Three thin skins run toward a sharp point at the tail of a drone's pod: a flat belly and two sloping sides. The metal strips that join them elsewhere stop about 145 mm before the point. This part joins and backs the skins from there on.

- Datum: the theoretical tail point, on the outside of the skins.
- 138 mm ahead of it the pod is 64 mm wide along the belly and 38 mm high at the centre. Both shrink in a straight line to nothing at the point.
- The skins are 0.5 mm thick, and the sides meet the belly at 51°.
- The skins stop short of the theoretical point, with rounded corners: the sides 22 mm before it, the belly 45 mm.
- All three skins are to be held over their full area.
- No sharp point may stick out to hurt people.
- Loads: handling knocks and air loads only.
- Sun and rain; 20 a year.

Bent metal can't follow three faces into a corner this narrow, so I fill the corner with a solid wedge. Its shape is awkward to machine and only 20 are needed a year, which suits sintered PA12. Solid, it weighs less than 60 g, so hollowing it would save little.

The wedge runs from 138 mm to 20 mm before the theoretical point. That stays just clear of the strips' ends and leaves a small blunt end in place of a spike. Its three long faces lie 0.5 mm inside the pod's outline, flat against the skins, and give them a wide area for adhesive.

Where side and belly meet at 51°, the wedge would run out to a feather edge that prints badly and chips. I cut both long edges back to where they are 2 mm high.

The part in FreeCAD (millimetres):

```python
"""Tail tip."""

import math
import FreeCAD as App
import Part
from FreeCAD import Vector

pod_length, corner_station, pod_half_width = 3775, 1040, 635
apex_station, apex_height = 1575, 610
skin_t = 0.5
tail_tip_length = 138
tip_blunt = 4
tip_land = 2

# The pod's corners, measured from its tail
tail = Vector(0, 0, 0)
apex = Vector(0, apex_station - pod_length, apex_height)
corner = Vector(pod_half_width, corner_station - pod_length, 0)

UP = Vector(0, 0, 1)
SIDE = (tail - corner).cross(apex - corner).normalize()  # outward normals
BELLY = Vector(0, 0, -1)


def across(v):
    """The same point or direction on the aircraft's other side."""
    return Vector(-v.x, v.y, v.z)


def trim(piece, normal, depth):
    """Cuts away all that lies outside a plane set in from the tail by depth."""
    outside = Part.makeBox(600, 600, 300, Vector(-300, -300, 0))
    outside.Placement = App.Placement(tail - normal * depth, App.Rotation(UP, normal))
    return piece.cut(outside)


def fit_inside(piece, depth=skin_t):
    """Trims the piece to the inside of the skin."""
    for normal in (BELLY, SIDE, across(SIDE)):
        piece = trim(piece, normal, depth)
    return piece


def blunt_sides(piece):
    """Cuts a tip back from both chines to where it is tip_land high."""
    slope = SIDE.getAngle(UP)
    back = (skin_t + tip_land) / math.tan(slope) + skin_t / math.sin(slope)
    outward = (tail - corner).cross(UP).normalize()
    for normal in (outward, across(outward)):
        piece = trim(piece, normal, back)
    return piece


part = Part.makeBox(200, tail_tip_length - 5 * tip_blunt, 100, Vector(-100, -tail_tip_length, 0))
part = fit_inside(part)
part = blunt_sides(part)

result = part
Part.show(result)
```
